Two meshing gears in a robot's wrist run in a greased room that is open on one side for assembly. Close it.

- Datum: axis of the first gear. The second gear's axis is at (-70, 0).
- The housing's face is drawn taut round circles of radius 55 and 52 on those axes. The room's mouth has radii 40 and 39.
- M4 threads on the first axis at radius 48: 0, ±45 and ±90°. On the second at radius 45.5: 90, 135, 180, 225 and 270°. Two more at (-35, ±46.5).
- A 1 mm solid rubber gasket lies on the face.
- Both shaft ends stand level with the housing's face.
- Grease inside, coolant outside, IP67.
- The wrist works in tight openings, so keep the cover low.
- One per robot, 200 robots a year.

Since the shaft ends reach the housing's face, only the 1 mm gasket separates them from the cover. Its inside must therefore be flat, with no rib or pressed dish. A plain 3 mm plate of aluminium 5052-H32 does this and adds little height to the wrist.

The outline follows the housing's two arcs and their tangents, 177 mm long and 110 mm wide, so the gasket is backed over its full width. Twelve 4.5 mm holes match the M4 threads. They lie no more than 37 mm apart, close enough for a thin plate to hold solid rubber shut against grease.

The plate is cut by laser, deburred and painted. At this volume a stamping tool isn't worth making.

The part in CadQuery (millimetres):

```python
"""Oval cover."""

import math
import cadquery as cq


def polar(r, angle):
    return r * math.cos(math.radians(angle)), r * math.sin(math.radians(angle))


CLEARANCE = {4: 4.5}  # ISO 273, medium

TRANSFER_X = -1.25 * 56
THICKNESS = 3
R, TRANSFER_R = 55, 52
SPOTS = (
    [polar(48, a) for a in (-90, -45, 0, 45, 90)]
    + [(-35, 46.5), (-35, -46.5)]
    + [(TRANSFER_X + u, v) for u, v in (polar(45.5, a) for a in (90, 135, 180, 225, 270))]
)

# Unit normal of the upper straight side, tangent to both circles
nx = (R - TRANSFER_R) / TRANSFER_X
ny = math.sqrt(1 - nx**2)

result = (
    cq.Workplane("XY")
    .moveTo(R * nx, -R * ny)
    .threePointArc((R, 0), (R * nx, R * ny))
    .lineTo(TRANSFER_X + TRANSFER_R * nx, TRANSFER_R * ny)
    .threePointArc((TRANSFER_X - TRANSFER_R, 0), (TRANSFER_X + TRANSFER_R * nx, -TRANSFER_R * ny))
    .close()
    .extrude(THICKNESS)
    .faces(">Z")
    .workplane(origin=(0, 0, THICKNESS))
    .pushPoints(SPOTS)
    .hole(CLEARANCE[4])
)
```
